A gauge's reset knob sits outside the window, and its peak hand inside. This part joins the knob to the hand's bearing. Heights run from the lower face of the bush in the window.

- The bush has a 4.03 mm bore, 2.75 mm long. The window's hole around it is 5.5 mm.
- The knob's 3.98 mm hole spans 5.45 to 6.75 mm and ends in a stop. A spring pulls the knob outward with 1.1 N.
- The peak hand's arbor enters from above: 1.97 mm journal, then a 2.4 mm collar whose underside must rest at 1.8 mm on this part.
- On the collar sit a 2.5 mm ball and a 2 mm spring, up to 6.75 mm.
- The peak hand turns freely at 0.95 mm below the datum.
- The arbor's friction must stay even and low.
- 3,000 a year.

The part is a shaft outside and a bearing inside, so both must be round and concentric. I turn it from stainless steel 303, which runs well against brass.

One 4.0 mm shank serves two fits: it turns in the bush with 0.03 mm of play and presses into the knob by 0.02 mm. A head, 6.5 mm in diameter and 0.4 mm thick, takes the spring's pull against the bush. It is wider than the window's hole, so the knob can't pull out.

Inside, a 2.0 mm bore, 2.2 mm long, guides the journal. Above it the bore widens to 2.6 mm and forms the ledge at 1.8 mm on which the collar rubs. The wide bore takes ball and spring and leaves a 0.7 mm wall for the press fit.

The part in build123d (millimetres):

```python
"""Knob stem. z = 0 is the head's lower face, 0.4 mm below the brief's datum; +z points out of the window."""

from build123d import *

LEAD = 0.15
DIAL_T = 0.6
DIAL_Z = 19
WINDOW_T, WINDOW_H = 1.2, 5
GROMMET_T = 0.6
GROMMET_PROUD = 0.15
KNOB_H = 2.4
KNOB_NECK_H = 3.8
KNOB_GAP = 0.1
KNOB_PIN_L = 1.5
SHANK_D, SHANK_BORE, HEAD_D, HEAD_T = 4, 2.6, 6.5, 0.4  # the knob's hollow stem
DRAG_BEARING = 2
DRAG_BEARING_L = 2.2
WINDOW_Z = DIAL_Z + DIAL_T
WINDOW_TOP = WINDOW_Z + WINDOW_H
HEAD_Z = WINDOW_TOP - WINDOW_T - GROMMET_PROUD - HEAD_T
KNOB_Z = WINDOW_TOP + GROMMET_T + KNOB_GAP
KNOB_PIN_Z = KNOB_Z + KNOB_NECK_H + KNOB_H - KNOB_PIN_L
SHANK_L = KNOB_PIN_Z - HEAD_Z


def turned(*corners):
    """A body of revolution about z, from the (diameter, z) corners of its section."""
    with BuildPart() as body:
        with BuildSketch(Plane.XZ):
            Polygon(*[(d / 2, z) for d, z in corners], align=None)
        revolve(axis=Axis.Z)
    return body.part


with BuildPart() as stem:
    add(turned((0, 0), (HEAD_D, 0), (HEAD_D, HEAD_T), (SHANK_D, HEAD_T), (SHANK_D, SHANK_L - LEAD), (SHANK_D - 2 * LEAD, SHANK_L), (0, SHANK_L)))
    with Locations((0, 0, SHANK_L)):
        CounterBoreHole(DRAG_BEARING / 2, SHANK_BORE / 2, SHANK_L - DRAG_BEARING_L)

result = stem.part
```
